Between the crank arm of a hand winch and the shoulder of its drive shaft sits one small part. It helps the arm to pass 34 N m into the shaft, and backs it up if the arm's hole wears.

Measured along the shaft from the shoulder:
- The shaft is 14.29 mm across, with two flats 9.5 mm apart that run outward from the shoulder.
- The arm is 25.4 mm wide and 4.76 mm thick, with a hole that fits the flats over 4.3 mm of its thickness. It stays flat to 15.9 mm from the shaft's centre, then bends outward.
- An M12 lock nut, 19 mm across flats, clamps the stack.
- A retaining ring lies 2.1 mm inboard of the shoulder.

It gets wet and salty. Quantity: 50,000 a year.

On the arm alone, 34 N m presses the flats at about 210 MPa on average and twice that at their edges, which is past the yield of common structural steel. A second keyed plate, 2.66 mm thick and clamped to the arm, takes part of the torque by friction. With the load shared over 7 mm, the mean falls to about 130 MPa.

The plate is a channel, 30 mm long and 33 mm wide. Its length stays under the flat part of the arm. Its legs stand 1.1 mm clear of the arm on each side, so it drops on easily. If the arm's hole wears by about 4°, they catch it. They rise 2.1 mm above the arm, and the 27.7 mm between them leaves room for a socket on the nut.

DC01 bends well at a 1.4 mm inside radius. The piece is pierced, notched and folded in a progressive die, then zinc plated.

The model, in FreeCAD:

```python
"""Saddle."""

import FreeCAD as App
import Part
from FreeCAD import Vector

INCH = 25.4
SHAFT_D = 9 / 16 * INCH
FLATS = 9.5
SADDLE_T, SADDLE_L, SADDLE_W, SADDLE_H, SADDLE_R, SADDLE_CORNER = 2.66, 30, 33, 9.5, 1.4, 2
KEY_PLAY = 0.2
EPS = 0.001


def keyhole():
    """The hole that fits the shaft's flats."""
    width = FLATS + KEY_PLAY
    shaft = Part.makeCylinder((SHAFT_D + KEY_PLAY) / 2, SADDLE_T)
    flats = Part.makeBox(2 * SHAFT_D, width, SADDLE_T, Vector(-SHAFT_D, -width / 2, 0))
    return shaft.common(flats)


channel_w = SADDLE_W - 2 * SADDLE_T
channel = Part.makeBox(
    2 * SADDLE_L, channel_w, SADDLE_H, Vector(-SADDLE_L, -channel_w / 2, SADDLE_T)
)
channel = channel.makeFillet(
    SADDLE_R, [e for e in channel.Edges if e.BoundBox.XLength > EPS and e.BoundBox.YLength < EPS]
)

saddle = Part.makeBox(SADDLE_L, SADDLE_W, SADDLE_H, Vector(-SADDLE_L / 2, -SADDLE_W / 2, 0))
bottom_edges = [
    e for e in saddle.Edges if e.BoundBox.ZMax < EPS and e.BoundBox.YLength < EPS
]
saddle = saddle.makeFillet(SADDLE_R + SADDLE_T, bottom_edges)
saddle = saddle.cut(channel)
corner_edges = [
    e for e in saddle.Edges if e.BoundBox.ZMin > SADDLE_H - EPS and e.BoundBox.XLength < EPS
]
saddle = saddle.makeFillet(SADDLE_CORNER, corner_edges)
saddle = saddle.cut(keyhole())

result = saddle
Part.show(result)
```
